An air lance blows chips off the work beside a robot's gripper. It needs a holder on the rear face of the gripper's adapter plate.

Datum: the flange's roll axis, in that rear face.

- The adapter's edge is at Y 40.
- Two M3 threads in it, at (−49, 32) and (−29, 32). The same screws hold a sensor junction, 28 × 16 mm, on the holder's other side.
- Lance axis: (−42, 53), parallel to the roll axis. Its M12 bulkhead thread is 12 mm long, with a 17 mm hexagon on one side and a nut 4 mm thick on the other.
- A round housing of 64 mm, centred on the roll axis, turns relative to the holder at the same level.
- The nozzle's tip is 97 mm from the rear face. Allow for a 50 N knock there, toward or away from the gripper.
- Coolant and chips. 1,500 a year.

All three holes lie in one plane, so a flat plate does the job: S235, laser cut, tumbled and zinc plated against coolant.

The outline is the shortest band round its holes, with a radius of 7 mm at the M3 screws and 10 mm at the lance. The 10 mm radius backs the full hexagon, whose corners reach 9.8 mm. Toward the roll axis the plate ends at 36 mm, which clears the 32 mm radius of the turning housing by 4 mm.

The knock decides the strength. 50 N at 97 mm is 4.85 N m, and the plate is weakest across the lance's hole. There 21.2 − 12.4 = 8.8 mm of steel is left, and 4.76 mm stock gives 8.8 × 4.76² / 6 = 33 mm³, so at most 146 MPa, where S235 yields at 235 MPa. Across the screw holes 34 − 2 × 3.4 = 27 mm is left, which gives 27 × 4.76² / 6 = 102 mm³ and 48 MPa. Plate and nut together use 8.8 of the 12 mm of thread.

The holes are 3.4 mm for the screws and 12.4 mm for the lance.

CAD program (build123d, mm):

```python
"""Lance bracket. Its top, at z = STOUT, lies on the adapter's rear face; z points toward the gripper."""

import math
from build123d import *

STOUT = 4.76
CLEAR = {3: 3.4, 4: 4.5, 5: 5.5, 6: 6.6, 8: 9}


def grid(us, vs):
    return [(u, v) for u in us for v in vs]


def both(value):
    return -value, value


LANCE_AT, JUNCTION_AT = (-42, 53), (-39, 32)  # the junction and its screws clear the turning housing
JUNCTION_SCREWS = grid(both(10), [0])


def shifted(spots, by):
    return [(u + by[0], v + by[1]) for u, v in spots]


def arcs(circles, inset):
    """For a band laid anticlockwise round the circles: each arc as a function from 0 to 1, with its angle."""
    normals = [math.atan2(b[1] - a[1], b[0] - a[0]) - math.acos((a[2] - b[2]) / math.dist(a[:2], b[:2])) for a, b in zip(circles, circles[1:] + circles[:1])]
    for k, (u, v, r) in enumerate(circles):
        start, sweep = normals[k - 1], (normals[k] - normals[k - 1]) % math.copysign(2 * math.pi, r)
        yield (lambda f, u=u, v=v, r=r - inset, a=start, s=sweep: Vector(u + r * math.cos(a + f * s), v + r * math.sin(a + f * s))), sweep


def band(circles, inset=0):
    """The face inside a band of arcs and tangents."""
    if len(circles) == 1:
        return Pos(*circles[0][:2]) * Face(Wire.make_circle(circles[0][2] - inset))
    bends, edges = [arc for arc, _ in arcs(circles, inset)], []
    for arc, following in zip(bends, bends[1:] + bends[:1]):
        edges += [Edge.make_three_point_arc(arc(0), arc(0.5), arc(1)), Edge.make_line(arc(1), following(0))]
    return Face(Wire(edges))


with BuildPart() as bracket:
    with BuildSketch():
        add(band([*[(x, y, 7) for x, y in shifted(JUNCTION_SCREWS, JUNCTION_AT)], (*LANCE_AT, 10)]))
        with Locations(*shifted(JUNCTION_SCREWS, JUNCTION_AT)):
            Circle(CLEAR[3] / 2, mode=Mode.SUBTRACT)
        with Locations(LANCE_AT):
            Circle(6.2, mode=Mode.SUBTRACT)
    extrude(amount=STOUT)

result = bracket.part
```
